We need the housing of a 200 mm four-jaw self-centring lathe chuck, 3,000 a year. Depths and angles are read from the front.

- **Jaws:** four at 90°, 24.96 wide, sliding radially. Side grooves 10.04 high, centred 10.5 deep, leave a 14 neck. Teeth reach 25 deep.
- **Scroll:** 80 bore, turns about the spindle axis. Front at 20.45, back at 40.5; the rim sweeps 161.
- **Pinions:** radial, at 45° and 225°, 49 deep. Journals 14.96 (29.5 to 40 from the axis) and 35.96 (out to 98).
- **Pinion retainers:** M8 with a 6 mm pin, from behind, 46 long, 87.5 along each pinion axis, 14.25 anticlockwise.
- **Back plate:** 193.5 across, seated at 78, spigot 161.98, six M8 on 176 from 15°. Its inner face lies at 61.3, behind the hub; its sleeve, 102 outside and 80.5 inside, runs round the hub to 40.7 and backs the scroll.
- **Oiler:** 8 × 9, pressed in, feeding the scroll's front.

50 mm bar passes. Each jaw grips with 9.25 kN and tips with 340 N m. Coolant and chips; 2,200 rpm.

The jaws' tipping moment decides the material. It bends the guide ribs, so I choose ductile iron over grey, and harden the ways by induction against wear. The cavity calls for a cored sand casting.

Each slot is 25 mm wide, with ribs 5 mm deep and 10 mm high that fill the jaw grooves with 0.04 mm play. Slots run right across, so a T-slot cutter enters and leaves freely. They are 28 mm deep, 3 mm below the jaw teeth.

The hub is 79.98 mm for 0.02 mm play in the scroll. With a 55 mm bore its wall is 12.5 mm, and the blind pinion seats leave 1.5 mm of it. The 162 mm cavity leaves a 19 mm outer wall for the large pinion seats.

The plate centres in the cavity's mouth. The 194 mm recess round it only clears, so a single diameter locates it. A 4 mm oil way runs from the oiler seat to the cavity floor.

CAD program (build123d, mm):

```python
"""Body."""

from math import cos, radians, sin
from build123d import *

BODY_D, BODY_L, BORE_D = 200, 92, 55
RIM_CHAMFER, BORE_CHAMFER, EDGE = 1.6, 1.5, 0.5
SLOT_W = 25
THROAT_W = 15
FOOT_SLOT_W = 26
RIB_TOP, RIB_BOTTOM, SLOT_FLOOR = -5.5, -15.5, -28  # the ways are induction hardened and ground
RELIEF_W, RELIEF_H = 27, 1.5  # the wheel's run-out over each rib
CAVITY_D, CAVITY_FLOOR, HUB_D, HUB_END, HUB_LEAD = 162, -20.4, 80, -61, 1.5
HUB_PLAY = 0.02  # the scroll's bore is ground to suit its hub
SEAM_Z = -56.5  # where the bore is eased toward the joint with the back plate
RECESS_D, PLATE_SEAT = 194, -78  # clears the back plate, which is centred in the cavity's mouth
OILER_D = 8
OILER_L = 9
OILER_R = 55.5
OILER_ANGLE = 240
OILER_LEAD = 0.3
OIL_WAY_D = 4
PINION_Z, PINION_ANGLES, JOURNAL_D = -49, (225, 45), 36  # the first is the master, which tightens the jaws for grinding
PILOT_D = 15
PILOT_FLOOR = 29
GROOVE_AT, GROOVE_W, GROOVE_D = 87.5, 6.5, 22
KEEPER_THREAD = 8
KEEPER_HOLE_D = 6.2
KEEPER_TAP_DEPTH, KEEPER_CORE_DEPTH, KEEPER_HOLE_DEPTH = 15.5, 18, 48
BOLTS = 6
BOLT_D = 8
BOLT_CIRCLE = 176
BOLT_START = 15
BOLT_TAP_DEPTH = 17
BOLT_CORE_DEPTH = 21
CORE_D = {6: 5, 8: 6.8, 10: 9}
SLEEVE_D = 102


def polar(r, angle):
    return r * cos(radians(angle)), r * sin(radians(angle))


OILER_AT = polar(OILER_R, OILER_ANGLE)
BOLTS_AT = [polar(BOLT_CIRCLE / 2, BOLT_START + 360 / BOLTS * i) for i in range(BOLTS)]
KEEPERS_AT = [tuple(Vector(GROOVE_AT, (GROOVE_D + GROOVE_W) / 2).rotate(Axis.Z, a))[:2] for a in PINION_ANGLES]
FROM_BASE = (Align.CENTER, Align.CENTER, Align.MIN)


def turned(profile):
    """A solid of revolution about z, from the (radius, z) corners of its section."""
    with BuildPart() as solid:
        with BuildSketch(Plane.XZ):
            Polygon(*profile, align=None)
        revolve(axis=Axis.Z)
    return solid.part


def stepped_hole(*steps):
    """The room of a hole that rises from z = 0, from its (diameter, depth) steps."""
    with BuildPart() as hole:
        for d, depth in steps:
            Cylinder(d / 2, depth, align=FROM_BASE)
    return hole.part


rim, bore, hub, recess = BODY_D / 2, BORE_D / 2, (HUB_D - HUB_PLAY) / 2, RECESS_D / 2
blank = turned([
    (bore, -BORE_CHAMFER), (bore + BORE_CHAMFER, 0), (rim - RIM_CHAMFER, 0), (rim, -RIM_CHAMFER),
    (rim, EDGE - BODY_L), (rim - EDGE, -BODY_L), (recess + EDGE, -BODY_L), (recess, EDGE - BODY_L), (recess, PLATE_SEAT),
    (CAVITY_D / 2 + EDGE, PLATE_SEAT), (CAVITY_D / 2, PLATE_SEAT + EDGE), (CAVITY_D / 2, CAVITY_FLOOR), (hub, CAVITY_FLOOR),
    (hub, HUB_END + HUB_LEAD), (hub - HUB_LEAD, HUB_END), (bore + BORE_CHAMFER, HUB_END), (bore, SEAM_Z)])
bolt_hole = stepped_hole((BOLT_D, BOLT_TAP_DEPTH), (CORE_D[BOLT_D], BOLT_CORE_DEPTH))
keeper_hole = stepped_hole((KEEPER_THREAD, KEEPER_TAP_DEPTH), (CORE_D[KEEPER_THREAD], KEEPER_CORE_DEPTH),
                           (KEEPER_HOLE_D, KEEPER_HOLE_DEPTH))
with BuildPart() as body:
    add(blank)
    for plane in (Plane.YZ, Plane.XZ):  # jaw slots, with a guide rib on each wall
        with BuildSketch(plane):
            for width, low, high in ((SLOT_W, RIB_TOP, 0), (RELIEF_W, RIB_TOP, RIB_TOP + RELIEF_H),
                                     (THROAT_W, RIB_BOTTOM, RIB_TOP), (FOOT_SLOT_W, SLOT_FLOOR, RIB_BOTTOM)):
                with Locations((0, (low + high) / 2)):
                    Rectangle(width, high - low)
            with GridLocations(SLOT_W, 0, 2, 1):  # broken edges
                RegularPolygon(EDGE, 4)
        extrude(amount=BODY_D, both=True, mode=Mode.SUBTRACT)
    for angle in PINION_ANGLES:  # pinion seats in wall and hub
        for d, floor in ((JOURNAL_D, SLEEVE_D / 2), (PILOT_D, PILOT_FLOOR)):
            with BuildSketch(Plane((*polar(floor, angle), PINION_Z), z_dir=polar(1, angle))):
                Circle(d / 2)
            extrude(amount=rim, mode=Mode.SUBTRACT)
    for hole, places in ((bolt_hole, BOLTS_AT), (keeper_hole, KEEPERS_AT)):
        with Locations(*[(*at, PLATE_SEAT) for at in places]):
            add(hole, mode=Mode.SUBTRACT)
    with Locations(OILER_AT):
        CounterBoreHole(OIL_WAY_D / 2, OILER_D / 2, OILER_L, -SLOT_FLOOR)
        CounterSinkHole(OIL_WAY_D / 2, OILER_D / 2 + OILER_LEAD, OILER_L, 90)

result = body.part
```
